The push buttons of a robot station sit in two small boxes cut from an open aluminium profile. One end of each box needs closing, so that no finger gets to the 24 V contacts. Datum: the box's upper rear edge, seen from its end.

- Profile: 70 mm deep, 55 mm high, with both front corners rounded to 3 mm.
- M3 threads in its end: 5 and 60 mm forward of the rear edge, each at 5 and 50 mm down.
- A loose front panel slides lengthwise in two grooves; the part must keep it in.
- Load: knocks from hands and sleeves, so no sharp corners in front.
- For repair the box is opened in place, and only then comes off: the screws that hold it to the table are inside, behind the panel.
- 200 a year.

A flat plate closes the end and, by covering the grooves, also traps the sliding panel. Once it is unscrewed, the panel slides out and the contacts can be reached.

It is 2 mm of 5052-H32, laser-cut and anodised like the box. That is stiff enough against a knock, as screws hold it near all four corners of the contact space.

The outline follows the profile, 70 x 55 mm, with the same 3 mm radius at the two front corners, so no edge stands out where sleeves pass. The rear corners stay square, like the profile's.

Four 3.4 mm holes match the M3 threads. They are plain holes for low button heads: a countersink for M3 would take most of a 2 mm sheet.

CAD program (CadQuery, mm):

```python
"""Box cap."""

import cadquery as cq

CLEAR = {2: 2.4, 3: 3.4, 4: 4.5, 5: 5.5, 6: 6.6, 8: 9}
BOX_D = 70
BOX_H = 55
BOX_CAP = 2
BOX_PORT = 5
BUTTON_Y = -34
BOX_PORTS = [(y, z) for y in (-BOX_PORT, 2 * BOX_PORT - BOX_D) for z in (-BOX_PORT, BOX_PORT - BOX_H)]
GLAND_Z = -30

gland = False

corners = [(0, 0), (-BOX_D, 0), (-BOX_D, -BOX_H), (0, -BOX_H)]
p = (
    cq.Workplane("XY")
    .polyline(corners)
    .close()
    .extrude(BOX_CAP)
    .edges("|Z and <X")
    .fillet(3)
    .pushPoints(BOX_PORTS)
    .circle(CLEAR[3] / 2)
    .cutBlind(BOX_CAP)
)
if gland:
    p = p.pushPoints([(BUTTON_Y, GLAND_Z)]).circle(16.3 / 2).cutBlind(BOX_CAP)

result = p
```
